Between a three-jaw power chuck and an A2-8 lathe spindle (ISO 702-1) goes a plate that centres one on the other at up to 4,000 rpm. From the spindle face, the nose is a short taper of 139.719 mm at 7.125° a side, with a 210 mm flange, six M16 bolts on 171.4 mm in pairs 30° apart, and a drive button on that circle, 30° from one bolt, which needs a pocket of 24.25 mm by 10 deep; on the other side the chuck has a recess of 220 mm H6, 5 deep, with three M8 tapped holes 14 deep on the same circle, midway within the bolt pairs. A 54 mm boss slides through the middle, and the 100 mm plunger it belongs to, its rear edge chamfered 1 mm, stops against the plate with 29 kN; make 1,500 a year, no thicker than 35 mm.

The taper and faces are clamped and unclamped for years and must keep their size, so the plate is a 20MnCr5 forging, turned, drilled, case-hardened and ground. Taper and spindle face are ground together so that both seat at once.

It is 28 mm thick. The taper takes 17.5 mm and leaves a 10.5 mm web for the plunger to stop on. Bending at the web's 135 mm edge is 29,000 x 23/(π x 135) x 6/10.5² = 86 N/mm², and a 1.2 mm fillet eases that corner. The 80 mm bore clears the boss by 13 mm all round and still leaves the plunger a ring about 9 mm wide to land on.

The 219.99 mm register fits the recess, and a 5 mm bevel brings the rear edge down to the spindle flange. Three M8 x 30 screws go in from behind, heads sunk, and reach 11 mm into the chuck. Two 15 mm blind holes, 120° either side of the button pocket, balance the part of it that the button leaves empty.

The model, in FreeCAD:

```python
"""Adapter."""

import FreeCAD as App
import Part
from FreeCAD import Vector
from math import radians, tan

JAWS = 3
JAW_ANGLES = [360 / JAWS * i for i in range(JAWS)]
BETWEEN = 180 / JAWS  # from a jaw to midway between two
LEAD_IN = 1  # chamfers at seats
RECESS_D = 220
BOLT_CIRCLE, NOSE_GRID = 171.4, 30  # ISO 702-1 A2-8
BOLT_ANGLES = [a + BETWEEN + side * NOSE_GRID / 2 for a in JAW_ANGLES for side in (-1, 1)]
BOLT_HOLE = 17.5
M8_HOLE, M8_CBORE, M8_SINK = 9, 15, 9
ADAPTER_D, ADAPTER_H, ADAPTER_BORE = RECESS_D - 0.01, 28, 80
ADAPTER_BEVEL = 5  # down to the spindle flange's 210
TAPER_D, TAPER_ANGLE, TAPER_H, TAPER_FILLET = 139.719, 7.125, 17.5, 1.2
TAPER_SLOPE = tan(radians(TAPER_ANGLE))
BUTTON_D, BUTTON_H, BUTTON_ANGLE = 24.25, 10, BOLT_ANGLES[0] - NOSE_GRID  # drive button


def circles(part, d, *heights):
    """The round edges of diameter d at these heights."""
    return [e for e in part.Edges if isinstance(e.Curve, Part.Circle)
            and abs(2 * e.Curve.Radius - d) < 0.001
            and any(abs(e.Curve.Center.z - z) < 0.001 for z in heights)]


def on_bolt_circle(shape, angles):
    """Copies of the shape on the bolt circle at these angles."""
    moved = shape.translated(Vector(BOLT_CIRCLE / 2, 0, 0))
    return [moved.rotated(Vector(0, 0, 0), Vector(0, 0, 1), a) for a in angles]


plate = Part.makeCylinder(ADAPTER_D / 2, ADAPTER_H)
plate = plate.cut(Part.makeCylinder(ADAPTER_BORE / 2, ADAPTER_H))
plate = plate.cut(Part.makeCone(TAPER_D / 2, TAPER_D / 2 - TAPER_H * TAPER_SLOPE, TAPER_H))
plate = plate.makeFillet(TAPER_FILLET, circles(plate, TAPER_D - 2 * TAPER_H * TAPER_SLOPE, TAPER_H))
plate = plate.makeChamfer(ADAPTER_BEVEL, circles(plate, ADAPTER_D, 0))
plate = plate.makeChamfer(LEAD_IN, circles(plate, ADAPTER_D, ADAPTER_H) + circles(plate, TAPER_D, 0))

bolt_hole = Part.makeCylinder(BOLT_HOLE / 2, ADAPTER_H)
m8_hole = Part.makeCylinder(M8_HOLE / 2, ADAPTER_H).fuse(Part.makeCylinder(M8_CBORE / 2, M8_SINK))
button_pocket = Part.makeCylinder(BUTTON_D / 2, BUTTON_H)
# Two holes balance what the button leaves empty of its pocket
balance_hole = Part.makeCylinder(M8_CBORE / 2, BUTTON_H)

holes = on_bolt_circle(bolt_hole, BOLT_ANGLES)
holes += on_bolt_circle(m8_hole, [a + BETWEEN for a in JAW_ANGLES])
holes += on_bolt_circle(button_pocket, [BUTTON_ANGLE])
holes += on_bolt_circle(balance_hole, [BUTTON_ANGLE + 120, BUTTON_ANGLE + 240])
plate = plate.cut(holes)

result = plate
Part.show(result)
```
